Three insulators carry the 12 kV cable connections of an indoor switchgear cell and also sense voltage. Design the insulating body; its metal inserts exist. From the centre of the foot, z up, in mm: an M12 insert, 22 in diameter, fills z 0 to 35. A live electrode has its 52 seat at z 130, a 60 head down to z 98 and a 16 stem down to z 50. A perforated pickup tube, 40 outside and 1 thick, surrounds the stem from z 4 to 84. Its M5 tap leaves toward -x at z 12, with its mouth 36.5 from the axis. Bar and lug must bear on metal only. A fault pushes sideways with 1000 N at z 134. The surface path from live to earth must be at least 180, and the body may be 110 across. 1200 a year.

Solid insulation has to fill every gap between electrode, pickup and insert, because an air bubble there would spark. I therefore cast the body in epoxy, gelled under pressure round the metal; the pickup's holes let the resin through.

The core is 71 in diameter, so the tap's mouth stands 1 mm proud. The resin also stops at z 129, 1 mm below the electrode's seat, and neither lug nor bar presses on it.

A plain side would give a surface path of only 129 mm. Five sheds, 92 across and 23 apart, bring it to about 190, and to about 180 between the electrode and the tap. They taper from 17 at the root to 7 at the rounded tip, so they leave the mould easily.

At the tap the push acts 122 mm away: 122 N m. Counting only resin outside the pickup, and less the tap's hole, the stress is about 5 MPa, which is low for cast epoxy.

The part in CadQuery (millimetres):

```python
"""Cable post."""

import cadquery as cq


def row(count, pitch, middle=0):
    return [middle + (k - (count - 1) / 2) * pitch for k in range(count)]


POST_H = 130
PROUD = 1
INSERTS = {5: (10, 20, 8), 8: (14, 20, 14), 10: (17, 28, 21), 12: (22, 35, 26)}  # thread: outer diameter, length, depth of thread
INSERT_R = 2  # rounds an insert's inner end, where the field is strongest
BROWN_CORE = 71
BROWN_SHEDS = row(5, 23, 72)
BROWN_SHED_D = 92
ELECTRODE_NECK = 9
ELECTRODE_R = 8
TAP_Z = 12
DIVIDER_SEAT_D, DIVIDER_D, DIVIDER_HEAD, DIVIDER_STEM_D, DIVIDER_L = 52, 60, 32, 16, 80
PICKUP_D, PICKUP_T, PICKUP_Z, PICKUP_HOLE, PICKUP_HOLES_Z = 40, 1, (4, 84), 10.1, row(3, 19, 52)


def outline(corners):
    """A closed outline through corners (u, v), or (u, v, radius) where they are rounded."""
    points = [c[:2] for c in corners]
    sketch = cq.Sketch().polygon([*points, points[0]])
    for corner in corners:
        if len(corner) == 3:
            u, v, radius = corner
            sketch = sketch.vertices(cq.selectors.NearestToPointSelector((u, v, 0))).fillet(radius).reset()
    return sketch


def turned(profile):
    """A profile in (radius, z) turned about the z axis."""
    return cq.Workplane("XZ").placeSketch(outline(profile)).revolve(360, (0, 0, 0), (0, 1, 0))


def insert_profile(d):
    """A cast-in insert: its mouth at z = 0, waisted so that the resin holds it."""
    r, length = INSERTS[d][0] / 2, INSERTS[d][1]
    return [(0, 0), (r, 0), (r, -10), (r - 1.5, -10), (r - 1.5, -16), (r, -16), (r, -length, INSERT_R), (0, -length)]


def electrode_head(seat_d, d, length):
    """Corners of a live insert, from its seat at z = 0 over the neck and round the head."""
    return [(0, 0), (seat_d / 2, 0), (seat_d / 2, -ELECTRODE_NECK, 0.5), (d / 2, -ELECTRODE_NECK, 3), (d / 2, -length, ELECTRODE_R)]


DIVIDER_ELECTRODE = [*electrode_head(DIVIDER_SEAT_D, DIVIDER_D, DIVIDER_HEAD), (DIVIDER_STEM_D / 2, -DIVIDER_HEAD, 3), (DIVIDER_STEM_D / 2, -DIVIDER_L, 6), (0, -DIVIDER_L)]
TAP_MOUTH = (-BROWN_CORE / 2 - PROUD, 0, TAP_Z)


def make_divider_screen():
    """The resin flows through its holes; the tap is soldered into the lowest. Origin: the post's foot."""
    r, (low, high) = PICKUP_D / 2, PICKUP_Z
    screen = cq.Workplane("XY", origin=(0, 0, low)).circle(r).circle(r - PICKUP_T).extrude(high - low)
    for plane in ("YZ", "XZ"):
        screen = screen.cut(
            cq.Workplane(plane)
            .pushPoints([(0, z) for z in PICKUP_HOLES_Z])
            .circle(PICKUP_HOLE / 2)
            .extrude(PICKUP_D, both=True)
        )
    return screen.cut(cq.Workplane("YZ", origin=(0, 0, TAP_Z)).circle(PICKUP_HOLE / 2).extrude(-PICKUP_D))


def shed(z, core, d, root, tip):
    """Corners of one rib of a turned profile."""
    return [(core / 2, z - root / 2), (d / 2, z - tip / 2, 0.45 * tip), (d / 2, z + tip / 2, 0.45 * tip), (core / 2, z + root / 2)]


def post_insulator(core, ribs, electrode):
    body = turned([(0, 0), (core / 2, 0, 2), *ribs, (core / 2, POST_H - PROUD, 2), (0, POST_H - PROUD)])
    foot_insert = turned(insert_profile(12)).rotate((0, 0, 0), (1, 0, 0), 180)
    return body.cut(foot_insert).cut(turned(electrode).translate((0, 0, POST_H)))


tap_insert = turned(insert_profile(5)).rotate((0, 0, 0), (0, 1, 0), -90).translate(TAP_MOUTH)
solder = (  # the solder round the tap
    cq.Workplane("YZ", origin=(-PICKUP_D / 2 - 0.1, 0, TAP_Z))
    .circle((PICKUP_HOLE + 0.2) / 2)
    .extrude(2 * PICKUP_T)
)

post = (
    post_insulator(BROWN_CORE, [corner for z in BROWN_SHEDS for corner in shed(z, BROWN_CORE, BROWN_SHED_D, 17, 7)], DIVIDER_ELECTRODE)
    .cut(make_divider_screen())
    .cut(tap_insert)
    .cut(solder)
)

result = post
```
